Under the 1.5 mm top of a portable battery case, the right-hand lifting handle needs a reinforcement that passes its pull into the right wall and the front frame, and that also gives an end support to a cross beam coming from the left, centred 103 mm behind the frame. From the wall's inner face and the frame's rear face, the handle's M5 nuts, 8.7 mm across, hang 45.5 mm in and 22.5 and 133.5 mm back, and a locating peg, 4 mm across and 0.8 mm high, points down 13.5 mm in and 138 mm back; the top is flat for 170.5 mm, and cell rows start 14.7 mm below it. The handle is proofed at 1,060 N upward, a stacked unit presses down with 600 N some 12.5 mm from the wall, and the yearly number is 10,000.

Both handle bolts pull 45.5 mm away from the wall, where the top alone is thin sheet. The doubler is therefore a wide channel, back up and legs down. One leg lies against the wall for welding, and the other gives the cross beam a face to end on. The nuts bear on the top alone, so the back is laser welded to the top round each of them, and the pull enters the doubler there.

I fold it from 2 mm S235 in a progressive die. At 62 mm wide it reaches past the nuts and leaves them on the flat of its back. It is 170 mm long, from the frame to just before the rear bend, and 13 mm high, which clears the cell rows by 1.7 mm.

Taken as a beam from front to back, it sees about 486 N x 36.5 mm = 17.7 N·m at the rear bolt under the proof load. Over some 175 mm³ that is about 100 MPa.

Two 9.5 mm holes clear the nuts, and a 4.2 mm hole drops over the peg, which helps to place it for welding.

The part in OpenSCAD (millimetres):

```openscad
// Handle doubler. Leads the right handle's pull into the right wall. Its back lies on z = 0, with the origin in its middle:
// the wall's inner face is at x = 31, and the frame's rear face at y = -85.
// CASE_X, TUB_MID, PEG and HANDLE are places from the middle of the whole battery.

$fn = 96;
eps = 0.01;

SHEET = 1.5;  // top and walls of the case
CLINCH_BODY = 8.7;  // M5, across
CASE_X = 16;  // the case's middle, right of the whole battery's
CASE_W = 466;
CASE_RIGHT = CASE_X + CASE_W / 2;
INNER_RIGHT = CASE_RIGHT - SHEET;
TUB_MID = 30;  // front to back, over the flat of top and floor
TUB_FLAT = 170;
PEG = [234, 83];
PEG_D = 4;
DOUBLER_W = 62;
STIFFENER_H = 13;
STIFFENER_T = 2;  // also the inside bend radius
NUT_ROOM = CLINCH_BODY + 0.8;
HANDLE_BOLTS = 111;
HANDLE = [202, 23];  // the right handle, front to back
DOUBLER = [INNER_RIGHT - DOUBLER_W / 2, TUB_MID];

// Upright cylinder from z0 to z1.
module rod(d, z0, z1) {
    translate([0, 0, z0]) cylinder(d = d, h = z1 - z0);
}

// A rectangle on y = 0 with its lower corners rounded.
module trough(width, high, r) {
    hull() {
        for (s = [-1, 1])
            translate([s * (width / 2 - r), r]) circle(r);
        translate([-width / 2, r]) square([width, high - r]);
    }
}

// A channel section with its back on y = 0, by its sizes outside.
module channel(width, high, t) {
    difference() {
        trough(width, high, 2 * t);
        translate([0, t]) trough(width - 2 * t, high, t);
    }
}

module doubler() {
    difference() {
        rotate([90, 0, 0])
            linear_extrude(height = TUB_FLAT, center = true)
                rotate(180) channel(DOUBLER_W, STIFFENER_H, STIFFENER_T);

        // room for the handle's nuts
        for (s = [-1, 1])
            translate(HANDLE + [0, s * HANDLE_BOLTS / 2] - DOUBLER)
                rod(NUT_ROOM, -STIFFENER_T - eps, eps);

        // peg
        translate(PEG - DOUBLER)
            rod(PEG_D + 0.2, -STIFFENER_T - eps, eps);
    }
}

doubler();
```
